A robot arm's first moving link is a fork that rolls about x and carries the shoulder on the z axis; this is its lower half, below z = 0. It grips a 50 mm metal hub from x = -80 to -62, with M3 threads at x = -71, 30 degrees either side of straight down, up to 5 N m of torque and 3.3 N m of bending, and it is screwed to a 24 mm idler disc at z = -20.5 with four M2.5 threads on an 18 mm circle, which pulls with about 50 N. The shoulder's head ends at z = -24.5 but widens to 67 mm further out, and swings from -115 to 70 degrees; four flat leads with 10 x 5 mm plugs go from the hub to the idler, the upper half has M3 inserts at (-71, ±31) and a 4 mm spigot for a 2.2 mm screw at (-58, 37), and one is needed a year.

Everything the arm carries passes through the hub's grip, so that is where the accuracy goes. The half is sintered in PA12 and the bore alone is milled, to 49.9 mm. The model shows the bore finished, so it must be sintered 0.5 mm tighter, at 49.4 mm, to leave the cutter something to take off. Two M3 screws at the seam draw it tight, and two more enter the hub through 3 mm of nylon. A ring with a 3.5 mm wall and 2 mm spokes ties the bore to the shell.

The cheek's inner face is at z = -25, 0.5 mm off the shoulder's head. A boss 24 mm across reaches in to the idler disc, and four M2.5 screws hold it.

The cheek is hollow, with 2.2 mm walls, and the leads run inside it. They come out beside the boss through a window of 34 x 10 mm, long and wide enough for a plug, so a lead can be changed alone.

At -115 degrees the shoulder's wide part would strike the cheek. Its edge is therefore notched on that side, and the fork's floor slopes away. The free edges are rounded by 1 mm.

The model, in FreeCAD:

```python
"""Yoke idler half."""

import FreeCAD as App
import Part
from FreeCAD import Vector
from math import cos, radians, sin

FAR = 200  # reach of a cut that runs right through
CLEAR = {2.2: 2.5, 2.5: 2.9, 3: 3.4}  # clearance hole of each screw
COUNTERBORE = 5.1  # of the cap screws in the servos' horns
WALL = 2.2
CHEEK_R = 1
SERVO_HEIGHT = 34
HORN_D, HORN_T, HORN_CIRCLE, HORN_SCREW, HORN_GRIP = 24, 3, 18, 2.5, 3.5
HORN_GAP = 0.5
HORN_PILOT = 4
HUB_D, HUB_GRIP, HUB_SCREWS = 50, 18, (60, 120)
HUB_SCREW_GRIP = 3
HUB_CLAMP = 0.1
YOKE_LINE = [(-80, 44.5), (-60, 46), (-35, 45.8), (-12, 44), (6, 40), (20, 33.5), (32, 24)]
YOKE_SLOT, YOKE_FLOOR, YOKE_CAP_D, YOKE_CAP_T = 25, -48, 27, 0.6
YOKE_NOTCH = [(-62, -50), (-53, -31), (-41, -24.5), (-24, -24.5), (-6, -31), (12, -38)]
SEAM_SCREWS, SEAM_CLAMPS = [(-58, 37)], [(-71, 31), (-71, -31)]  # x, y of the tapping screws and of the M3 beside the hub
SEAM_BOSS, SEAM_GRIP, CLAMP_BOSS, CLAMP_GRIP = 6.4, 4, 8.5, 4.5
SEAM_SOCKET, SEAM_POCKET, CLAMP_POCKET = 4.5, 4.6, 6  # the spigots' sockets, and the pockets of the screws' heads
YOKE_START = YOKE_LINE[0][0]


def block(x, y, z):
    """A box between two values of each of x, y and z."""
    return Part.makeBox(abs(x[1] - x[0]), abs(y[1] - y[0]), abs(z[1] - z[0]), Vector(min(x), min(y), min(z)))


def rounds(axis, spots, d, span):
    """Bosses or holes along "x" or "z" over span, at spots given by the other two coordinates."""
    low, length = min(span), abs(span[1] - span[0])
    if axis == "x":
        return [Part.makeCylinder(d / 2, length, Vector(low, u, v), Vector(1, 0, 0)) for u, v in spots]
    return [Part.makeCylinder(d / 2, length, Vector(u, v, low)) for u, v in spots]


def both(size):
    return -size / 2, size / 2


def polar(r, angle):
    return r * cos(radians(angle)), r * sin(radians(angle))


def ring_of(d, start=0, count=4):
    return [polar(d / 2, start + 360 * k / count) for k in range(count)]


def spline_face(points, rest):
    """A face between a spline through points and the polyline through rest that closes it."""
    curve = Part.BSplineCurve()
    curve.interpolate(points)
    closing = Part.makePolygon([points[-1]] + rest + [points[0]])
    return Part.Face(Part.Wire([curve.toShape()] + closing.Edges))


def spun(line, wall=0):
    """A smooth round body about x through (x, radius) points, or with wall the room in it."""
    points = [Vector(x, 0, r - wall) for x, r in line]
    points[0].x += wall
    points[-1].x -= wall
    profile = spline_face(points, [Vector(points[-1].x, 0, 0), Vector(points[0].x, 0, 0)])
    return profile.revolve(Vector(0, 0, 0), Vector(1, 0, 0), 360)


def cheek_edges(body, slot):
    """The curved edges in which the cheeks of a fork end."""
    return [e for e in body.Edges if abs(abs(e.CenterOfMass.z) - slot) < 0.01 and not isinstance(e.Curve, Part.Line)]


def yoke_body(wall=0):
    body = spun(YOKE_LINE, wall)
    if not wall:
        # raised discs over the J2 horn and idler
        caps = spun(YOKE_LINE, -YOKE_CAP_T).common(rounds("z", [(0, 0)], YOKE_CAP_D, both(FAR))[0])
        body = body.fuse(caps)

    floor = YOKE_FLOOR - wall
    slot = block((floor, FAR), (-FAR, FAR), both(2 * (YOKE_SLOT + wall)))
    corners = [e for e in slot.Edges if abs(e.CenterOfMass.x - floor) < 0.01 and abs(e.CenterOfMass.y) < 0.01]
    body = body.cut(slot.makeFillet(9 + wall, corners))

    depth = 16 + wall
    points = [(floor, wall - 19), (floor - 7, wall - 37), (0, -37), (0, wall - 19), (floor, wall - 19)]
    pocket = Part.Face(Part.makePolygon([Vector(x, y, -depth) for x, y in points]))
    body = body.cut(pocket.extrude(Vector(0, 0, 2 * depth)))

    # notch in the cheeks and slope of the floor, into which the shoulder folds
    edge = [Vector(x - wall / 2, y + wall, -FAR) for x, y in YOKE_NOTCH]
    notch = spline_face(edge, [Vector(14, -60, -FAR), Vector(-63, -60, -FAR)])
    body = body.cut(notch.extrude(Vector(0, 0, 2 * FAR)))
    if not wall:
        body = body.makeFillet(CHEEK_R, cheek_edges(body, YOKE_SLOT))
    return body


def hub_screws(d, start, length):
    """Cylinders on the hub's screws, half way along the length that the link grips, from radius start outward."""
    shapes = []
    for angle in HUB_SCREWS:
        y, z = polar(1, angle)
        way = Vector(0, -y, -z)
        origin = Vector(YOKE_START + HUB_GRIP / 2, 0, 0) + way * start
        shapes.append(Part.makeCylinder(d / 2, length, origin, way))
    return shapes


def hub_ribs(room):
    """The ring that grips a hub, with six spokes to the shell and bosses for its screws."""
    span = (YOKE_START - 1, YOKE_START + HUB_GRIP)
    room = room.cut(rounds("x", [(0, 0)], HUB_D + 2 * HUB_SCREW_GRIP + 1, span))
    spoke = block(span, both(2), both(FAR))
    room = room.cut([spoke.rotated(Vector(0, 0, 0), Vector(1, 0, 0), angle) for angle in (0, 65, 115)])
    return room.cut(hub_screws(9, HUB_D / 2 + HUB_SCREW_GRIP, 40))


def hub_seat(link):
    """The milled bore, which the seam's screws draw tight on the hub."""
    link = link.cut(rounds("x", [(0, 0)], HUB_D - HUB_CLAMP, (YOKE_START - 1, YOKE_START + HUB_GRIP + 0.1)))
    r = HUB_D / 2 + HUB_SCREW_GRIP
    link = link.cut(hub_screws(6.2, r, 40))
    return link.cut(hub_screws(CLEAR[3], r - 5, 10))


def fork_boss(link):
    """Boss of the idler's cheek, with pilot and screw holes."""
    face = SERVO_HEIGHT / 2 + HORN_GAP + HORN_T
    seat = face + HORN_GRIP
    ring = ring_of(HORN_CIRCLE)
    link = link.fuse(rounds("z", [(0, 0)], HORN_D, (-face, -YOKE_SLOT - 1)))
    link = link.cut(rounds("z", [(0, 0)], HORN_PILOT + 0.2, (-face, -face - 1.2)))
    link = link.cut(rounds("z", ring, COUNTERBORE, (-seat, -FAR)))
    # under the cheek the counterbores are open to the boss's side
    r = HORN_CIRCLE / 2
    opening = block((r, r + COUNTERBORE), both(COUNTERBORE), (-seat, -YOKE_SLOT))
    link = link.cut([opening.rotated(Vector(0, 0, 0), Vector(0, 0, 1), angle) for angle in (0, 90, 180, 270)])
    return link.cut(rounds("z", ring, CLEAR[HORN_SCREW], both(FAR)))


def make_yoke_idler_half():
    room = hub_ribs(yoke_body(WALL))
    room = room.cut(rounds("z", SEAM_SCREWS, SEAM_BOSS, both(FAR)))
    room = room.cut(rounds("z", SEAM_CLAMPS, CLAMP_BOSS, both(FAR)))
    room = room.cut(rounds("z", [(0, 0)], HORN_D + 1.5, both(FAR)))

    half = yoke_body().cut(block(both(2 * FAR), both(2 * FAR), (0, FAR)))
    half = half.cut(room)
    # the leads leave the hollow cheek by a window that passes their plugs
    half = half.cut(block((-30, 4), (12.5, 22.5), (-YOKE_SLOT - 4, -YOKE_SLOT + 1)))
    half = hub_seat(half)
    half = fork_boss(half)
    half = half.cut(rounds("x", [(31, -9)], 4.5, (YOKE_FLOOR - 4, YOKE_FLOOR + 1)))  # hole in the floor

    half = half.cut(rounds("z", SEAM_SCREWS, SEAM_SOCKET, (0, -1.4)))
    half = half.cut(rounds("z", SEAM_SCREWS, CLEAR[2.2], (0, -FAR)))
    half = half.cut(rounds("z", SEAM_SCREWS, SEAM_POCKET, (-SEAM_GRIP, -FAR)))
    half = half.cut(rounds("z", SEAM_CLAMPS, CLEAR[3], (0, -FAR)))
    half = half.cut(rounds("z", SEAM_CLAMPS, CLAMP_POCKET, (-CLAMP_GRIP, -FAR)))
    return half.removeSplitter()


result = make_yoke_idler_half()
Part.show(result)
```
